- The ground roller of a greens aerator. At work it carries the floating tine head and sets the depth of the holes.
- Datum: the middle of its axle, which is 25 mm thick.
- Two 8 mm end discs, cut to suit the roller's bore, join it to the axle.
- The carriers' inner faces stand 620 mm to each side.
- The outermost tines follow at 604 mm to each side; the roller should press the ground ahead of them too.
- Nothing may reach beyond 68 mm from the axis.
- Load: 3 kN, at worst on a hump in the middle.
- It must leave no edge marks from bending. Wet grass and sand.
- One per machine, 150 a year.

A large roller marks the turf less, so I use most of the room: 127 mm outside diameter, or 63.5 mm from the axis.

Plain S235 tube with a 4 mm wall, sawn to length, needs no other shaping. At 1,210 mm it reaches 605 mm to each side, just past the outermost tines' centres, and leaves 15 mm to each carrier.

With 3 kN on a hump in the middle, and about 1.19 m between the discs, the bending moment is 900 N m. The tube's section modulus of 46,000 mm³ keeps the stress at 20 MPa, and it sags by less than 0.2 mm. The ground therefore sees a straight roller.

The model, in build123d:

```python
"""Roller tube."""

from functools import cache
from math import radians, sin, tan
from build123d import *

ROLLER_D = 127
ROLLER_WALL = 4
ROLLER_HALF = 605


def rounded(points, radius=0):
    """A closed wire through corners (u, v), or (u, v, radius of that corner)."""
    corners, runs = [Vector(p[0], p[1]) for p in points], []
    for k, at in enumerate(corners):
        r = points[k][2] if len(points[k]) > 2 else radius
        a, b = (corners[k - 1] - at).normalized(), (corners[(k + 1) % len(corners)] - at).normalized()
        half = radians(a.get_angle(b)) / 2
        runs.append([at + a * (r / tan(half)), at + (a + b).normalized() * (r / sin(half) - r), at + b * (r / tan(half))] if r else [at])
    edges = []
    for run, after in zip(runs, runs[1:] + runs[:1]):
        if len(run) == 3:
            edges.append(Edge.make_three_point_arc(*run))
        if (after[0] - run[-1]).length > 1e-6:
            edges.append(Edge.make_line(run[-1], after[0]))
    return Wire(edges)


def outline(points, plane=Plane.XY, radius=0):
    """A sketch of that outline on the plane, facing the way the plane does."""
    turning = sum(a[0] * b[1] - a[1] * b[0] for a, b in zip(points, [*points[1:], points[0]]))
    return plane * Face(rounded(points if turning > 0 else points[::-1], radius))


def oblong(u0, u1, v0, v1):
    return [(u0, v0), (u1, v0), (u1, v1), (u0, v1)]


def turn(profile, at=Location(), mode=Mode.ADD):
    """Revolves corners (radius, z) about z."""
    add(at * Solid.revolve(outline(profile, Plane.XZ), 360, Axis.Z), mode=mode)


def sleeve(bore, outside, z0, z1, edge=0.5):
    """The profile of a ring; its edges are broken by that much, or left square at 0."""
    a, b = bore / 2, outside / 2
    return [(a + edge, z0), (b - edge, z0), (b, z0 + edge), (b, z1 - edge), (b - edge, z1), (a + edge, z1), (a, z1 - edge), (a, z0 + edge)] if edge else oblong(a, b, z0, z1)


@cache
def make_roller_tube():
    with BuildPart() as p:
        turn(sleeve(ROLLER_D - 2 * ROLLER_WALL, ROLLER_D, -ROLLER_HALF, ROLLER_HALF, 0))
    return p.part


result = make_roller_tube()
```
